- Duct round the propeller of an underwater thruster: it guides the flow and guards the blades.
- Datum: thruster axis, z 0 in the propeller's plane, positive downstream.
- Propeller: 176 diameter; its tips stay within 8 of z 0. The hub is 58 across and starts at z −37. The propeller goes in from downstream, after the duct.
- Mount: flat flange 58 across at z −54, with a pilot 37 across and 10 long, and four M4 threads on a 48 circle.
- Some of these thrusters stand in wells 224 wide.
- Thrust of the whole unit: about 250 N, 400 N at peak.
- Sea water to 1,500 m, knocks from weed and debris.
- Six a year, for propellers of either hand.

Six a year of a double-curved duct with arms rules out a mould, so I print it in PA12, in one piece.

The bore is 180, which leaves 2 round the blade tips. It stays parallel from z −12 to 14, past both ends of the tips. Upstream it flares on a 73 radius to draw water in. Downstream it opens slightly to 186, and nothing bars the propeller's way in from that end. The outside is 208 at the mouth, 8 clear of the well on each side.

Four arms, 10 thick, join duct and hub upstream of the blades. If the duct took all 400 N, each arm would carry 100 N on a lever of 60. At the hub its section is 10 × 10.5, so the stress is 6,000 / 184 = 33 MPa, about two thirds of PA12's strength.

The hub's 37.4 hole centres on the pilot, and four plain holes take the M4 screws. The duct is symmetrical, so it suits either hand of propeller.

The model, in build123d:

```python
"""Nozzle."""

from build123d import *

WAIST_R = 29
NOZZLE_R, NOZZLE_BORE_R, NOZZLE_L, SPIDER_Z, SPIDER_T, SPIDER_PCD, SPIDER_PILOT = 104, 90, 92, -54, 10, 48, 37
CLEAR = {3: 3.4, 4: 4.5, 5: 5.5, 6: 6.6, 8: 9, 10: 11}
UP, DOWN = (Align.CENTER, Align.CENTER, Align.MIN), (Align.CENTER, Align.CENTER, Align.MAX)
CUT = Mode.SUBTRACT


def bolt_circle(pcd, count, z, start=0):
    return [Rot(0, 0, start + 360 * k / count) * Pos(pcd / 2, 0, z) for k in range(count)]


def over(pieces, holes, grip=0):
    """The places that lie grip above each of these holes, in each of these pieces."""
    return [piece * hole * Pos(0, 0, grip) for piece in pieces for hole in holes]


def drill(holes, d, depth):
    with Locations(*holes):
        Cylinder(d / 2, depth, align=DOWN, mode=CUT)


def rod(d, z0, z1, x=0, y=0, mode=Mode.ADD):
    with Locations((x, y, z0)):
        Cylinder(d / 2, z1 - z0, align=UP, mode=mode)


SPIDER_HOLES = bolt_circle(SPIDER_PCD, 4, SPIDER_Z)

mouth, tail = -NOZZLE_L / 2, NOZZLE_L / 2
with BuildPart() as nozzle:
    with BuildSketch(Plane.XZ):
        with BuildLine():
            ThreePointArc((NOZZLE_R - 7, mouth + 3), (NOZZLE_R - 3, mouth), (NOZZLE_R, mouth + 4))
            Polyline((NOZZLE_R, mouth + 4), (NOZZLE_R - 7, tail), (NOZZLE_BORE_R + 3, tail), (NOZZLE_BORE_R, 14), (NOZZLE_BORE_R, -12))
            RadiusArc((NOZZLE_BORE_R, -12), (NOZZLE_R - 7, mouth + 3), -73)
        make_face()
    revolve(axis=Axis.Z)
    with BuildSketch(*[Plane.XZ.rotated((0, 0, a)) for a in range(45, 360, 90)]):
        Polygon((27, SPIDER_Z), (70, SPIDER_Z), (98, mouth + 6), (95, mouth + 20), (66, SPIDER_Z + 16), (27, SPIDER_Z + SPIDER_T), align=None)
    extrude(amount=5, both=True)
    rod(2 * WAIST_R + 2, SPIDER_Z, SPIDER_Z + SPIDER_T)
    rod(SPIDER_PILOT + 0.4, SPIDER_Z, SPIDER_Z + SPIDER_T, mode=CUT)
    drill(over([Pos()], SPIDER_HOLES, SPIDER_T), CLEAR[4], SPIDER_T)

result = nozzle.part
```
